An air cylinder moves a small screwdriving servo up and down by 50 mm; this piece joins them to a guide carriage. Datum: servo axis, at its mounting face; y to the rear, z up.

- Servo above, 0.46 kg, 40 mm square: 30 mm pilot, 2.5 mm deep; M4 screws at (16.3, -16.3) and (-16.3, 16.3). Its shaft points down.
- Carriage: face at y 42, 32 mm wide, middle at z 14; M3 threads ±12.5 across, ±10 up. Its side at x 16 is the reference shared with the screw nozzle below.
- Cylinder rod: axis (38, 38), M6 from z -11 to 5, lock nut on top.
- Buffer arm rests at z 29: M3 screws at (±5, 37.75).
- Keep clear: x below -28; z below -15.
- Load: 60 N up on the servo axis.
- 200 a year.

Servo, rod and carriage lie on three separate axes, so the bracket is a shelf with a leg, milled from one block of 6061.

The shelf is 13 mm thick. It gives the cylinder rod 11 mm of thread and ends 2 mm above the forbidden zone. It is 48 mm wide under the servo, with an ear reaching out to the rod. A 30.1 mm bore centres the servo and lets its shaft through. Where the leg meets the shelf, 60 N × 37.8 mm on a 36 × 8.5 mm section gives only 5 MPa.

The leg is 36 mm wide and 8.5 mm thick at the carriage, and it rises to z 29, where the buffer arm screws on. The lower carriage screws sit 4 mm above the shelf, so their heads just clear it.

Bit and nozzle must share one axis. A lip 1.5 mm deep therefore bears against the carriage's side at x 16. Held there while the screws are tightened, it keeps the play of their holes out of the servo's position.

Shelf, leg and pilot are cut in one set-up, the carriage's seat from behind.

The part in OpenSCAD (millimetres):

```openscad
// Driver bracket. x and y count from the servo's axis, z from the machine's floor: the servo's mounting face is at z 1069.

$fn = 96;
EPS = 0.01;

BOTH = [-1, 1];
PITCH_M3 = 0.5;
CLEARANCE_M3 = 3.4;
BLOCK_W = 32;
BLOCK_H = 16;
BLOCK_HOLES = [for (sx = BOTH, sy = BOTH) [sx * 10, sy * 12.5]];
PILOT_PLAY = 0.1;
LEAD_IN = 0.5;

// The belt-driven slides that carry the head
WIDE_HEIGHT = 60;
NARROW_HEIGHT = 70;
BRIDGE_Y = 178;
BEAM_BACK = BRIDGE_Y + WIDE_HEIGHT / 2;
CARRIAGE_T = 8;
Z_BACK = BEAM_BACK - WIDE_HEIGHT - 2 - CARRIAGE_T;
PLATE_BACK = Z_BACK - NARROW_HEIGHT - 2;
PLATE_FRONT = PLATE_BACK - 8;
SLIDER_Y = PLATE_FRONT - BLOCK_H;
TONGUE_W = 36;
DRIVER_BLOCK_Z = 1083;
SHELF_Z = 1056;
SERVO_Z = 1069;
BRACKET_TOP = 1098;
BRACKET_LEG = 8.5;
SERVO_SIDE = 40;
SERVO_PILOT = 30;
SERVO_HOLES = [for (s = BOTH) [s * 23 * sqrt(0.5), -s * 23 * sqrt(0.5)]];
CYLINDER_AT = [38, 38];
BUFFER_ARM_SCREWS = [for (s = BOTH) [s * 5, SLIDER_Y - BRACKET_LEG / 2]];
GUIDE_LIP = 1.5;  // the bracket and the screw nozzle's slide each lie against the same side of their carriages

// The points of an arc of radius r that rounds corner b between a and c.
function rounded(a, b, c, r) =
    let (
        u = (a - b) / norm(a - b),
        v = (c - b) / norm(c - b),
        h = acos(u * v) / 2,
        centre = b + (u + v) / norm(u + v) * r / sin(h),
        start = b + u * r / tan(h) - centre,
        from = atan2(start[1], start[0]),
        sweep = sign(cross(b - a, c - b)) * (180 - 2 * h),
        n = ceil(abs(sweep) * $fn / 360)
    )
    [for (i = [0:n]) centre + r * [cos(from + sweep * i / n), sin(from + sweep * i / n)]];

function xy(corner) = [corner[0], corner[1]];

// A face through corners [x, y] or [x, y, radius].
module outline(corners) {
    n = len(corners);
    polygon([
        for (i = [0:n - 1])
            let (b = corners[i])
            each len(b) == 3
                ? rounded(xy(corners[(i + n - 1) % n]), xy(b), xy(corners[(i + 1) % n]), b[2])
                : [b]
    ]);
}

module block(x0, x1, y0, y1, z0, z1) {
    translate([x0, y0, z0])
        cube([x1 - x0, y1 - y0, z1 - z0]);
}

module on_z(points, z) {
    for (p = points)
        translate([p[0], p[1], z])
            children();
}

// Points are [x, z]; the holes run to the front.
module on_y(points, y) {
    for (p = points)
        translate([p[0], y, p[1]])
            rotate([-90, 0, 0])
                children();
}

// A hole's mouth is at the origin, and it runs down z.
module drill(d, depth, through = true) {
    run_out = through ? EPS : 0;
    translate([0, 0, -depth - run_out])
        cylinder(d = d, h = depth + run_out + EPS);
}

module tapped(m, depth, through = false, pitch = 0) {
    drill(m, depth, through);
    if (!through)  // the tap drill runs on under the thread
        drill(m - pitch, depth + 2 * pitch, through = false);
}

module pilot_bore(spigot, depth) {
    d = spigot + PILOT_PLAY;
    drill(d, depth);
    translate([0, 0, -LEAD_IN])
        cylinder(d1 = d, d2 = d + 2 * LEAD_IN + 2 * EPS, h = LEAD_IN + EPS);
}

function head_block_holes(z) = [for (p = BLOCK_HOLES) [p[1], z + p[0]]];

x = CYLINDER_AT[0];
y = CYLINDER_AT[1];
half = SERVO_SIDE / 2 + 4;
leg = SLIDER_Y - BRACKET_LEG;
lip = SLIDER_Y + GUIDE_LIP;

module bracket() {
    difference() {
        union() {
            translate([0, 0, SHELF_Z])
                linear_extrude(SERVO_Z - SHELF_Z)
                    outline([
                        [-half, -half, 2],
                        [half, -half, 2],
                        [half, y - 8, 7],
                        [x + 8, y - 8, 5],
                        [x + 8, y + 8, 5],
                        [x - 8, y + 8],
                        [x - 16, lip, 8],
                        [-half, lip]
                    ]);
            block(-TONGUE_W / 2, TONGUE_W / 2, leg, lip, SERVO_Z - EPS, BRACKET_TOP);
        }
        block(-half - EPS, BLOCK_W / 2, SLIDER_Y, lip + EPS, SHELF_Z - EPS, BRACKET_TOP + EPS);
        on_z([[0, 0]], SERVO_Z)
            pilot_bore(SERVO_PILOT, SERVO_Z - SHELF_Z);
        on_z(SERVO_HOLES, SERVO_Z)
            tapped(4, SERVO_Z - SHELF_Z, through = true);
        on_z([CYLINDER_AT], SERVO_Z)
            tapped(6, SERVO_Z - SHELF_Z, through = true);
        on_z(BUFFER_ARM_SCREWS, BRACKET_TOP)
            tapped(3, 7.5, pitch = PITCH_M3);
        on_y(head_block_holes(DRIVER_BLOCK_Z), SLIDER_Y)
            drill(CLEARANCE_M3, BRACKET_LEG);
    }
}

bracket();
```
